Technicians reach the drives and electronics in a control tower from behind. The opening needs a cover that also carries the exhaust fan and a loudspeaker.

Measured in mm from the tower's left side (X) and the floor (Z):
- The opening is bounded by skins at X 1, X 249 and Z 1272, and by a lower cover ending at Z 565.5.
- Frame fixings, M4: X 17 and 234, at Z 590, 920 and 1220.
- Fan, 120 square, 172 g, inside at X 125, Z 760; M4 screws 105 apart both ways; free flow 135 m³/h. Fingers must not reach its blades.
- Speaker, 52 square, 90 g, inside at X 125, Z 1160; M3 screws 42 apart both ways.
- Wet, greasy kitchen air outside; a louvred guard, 150 square, 150 g, covers the fan's outlet and hangs on the cover by the fan's screws.
- 300 a year.

Fan, speaker and guard together weigh about 410 g, so a flat sheet held at six points carries them without folds. I use 0.8 mm stainless 304, laser-cut, for a surface that can be washed and has no paint to chip.

At 247 x 705.5 mm the cover keeps a 0.5 mm seam to every neighbour. Its six 5.5 mm holes give the M4 screws room for scatter in the welded frame.

The fan blows through four rings of slots. Each slot is 6 mm wide, which keeps fingers out, and 4 mm spokes tie the rings together. The open area is about 5,600 mm², or 6.7 m/s at the fan's free flow. Real flow will be lower.

The speaker sits behind nineteen 4 mm holes: one in the middle, six on a radius of 8 mm and twelve on 16 mm. Four 3.4 mm holes take its screws. The nineteen holes have no guard, so splashes and grease reach the cone. A paper cone would soak them up, and past a dry flange they would seep into the tower. I therefore ask the speaker's designer for a splash-proof one, IPX4 from the front, with a plastic cone and the same 52 mm square flange, screw holes and 90 g at most. Its flange is bedded in neutral-cure silicone all round and about the four screws, clear of the cone. To change the speaker, a technician takes the cover off and cuts the bed away.

CAD program (build123d, mm):

```python
"""Upper rear cover, drawn lying flat: x is the brief's X, y is its Z, and the outer face is at z = 0."""

import math
from build123d import *

def polar(r, angle):
    return r * math.cos(math.radians(angle)), r * math.sin(math.radians(angle))


def grid(x, y):
    return [(a, b) for a in (-x, x) for b in (-y, y)]


APRON = 566
TOP = 1273
TOWER = 250
THIN = 0.8
SKIN = 1
SEAM = 0.5
CLEAR = {3: 3.4, 4: 4.5, 5: 5.5, 6: 6.6, 8: 9, 12: 13}
RIVET_HEAD = 1
TUBE = 30
HALF = TUBE / 2
LEFT = SKIN + RIVET_HEAD + HALF
MIDDLE = TOWER - SKIN - HALF
HIGH_RIVETS = (590, 920, 1220)
HIGH_HOLES = [(x, z) for x in (LEFT, MIDDLE) for z in HIGH_RIVETS]
REAR_FAN = (TOWER / 2, 760)
SPEAKER = (TOWER / 2, 1160)
FAN = 120
FAN_PITCH = 105
SPEAKER_PITCH = 42
GRILLE_RINGS, GRILLE_SLOT, GRILLE_SPOKE = (29, 38, 47, 56), 6, 4


def grille():
    """Ring slots over a 120 fan, too narrow for a finger, with the fan's screw holes."""
    with BuildSketch() as slots:
        for r in GRILLE_RINGS[::-1]:
            Circle(r)
            Circle(r - GRILLE_SLOT, mode=Mode.SUBTRACT)
        for angle in (45, 135):
            Rectangle(2 * FAN, GRILLE_SPOKE, angle, mode=Mode.SUBTRACT)
        with GridLocations(FAN_PITCH, FAN_PITCH, 2, 2):
            Circle(CLEAR[4] / 2)
    return slots.sketch


def span(x, y, mode=Mode.ADD):
    """A rectangle between pairs of coordinates, in the sketch that is being built."""
    with Locations((sum(x) / 2, sum(y) / 2)):
        Rectangle(x[1] - x[0], y[1] - y[0], mode=mode)


def pierce(points, d):
    with Locations(*points):
        Circle(d / 2, mode=Mode.SUBTRACT)


with BuildPart() as cover:
    with BuildSketch() as flat:
        span((SKIN + SEAM, TOWER - SKIN - SEAM), (APRON, TOP - SKIN - SEAM))
        fillet(flat.vertices(), 2)
        pierce(HIGH_HOLES, CLEAR[5])
        with Locations(REAR_FAN):
            add(grille(), mode=Mode.SUBTRACT)
        with Locations(SPEAKER):
            pierce(grid(SPEAKER_PITCH / 2, SPEAKER_PITCH / 2), CLEAR[3])
            pierce([(0, 0), *(polar(8, 60 * k) for k in range(6)), *(polar(16, 30 * k) for k in range(12))], 4)  # open to splashes: the speaker must be splash-proof and its flange bedded in silicone
    extrude(amount=THIN)

result = cover.part
```
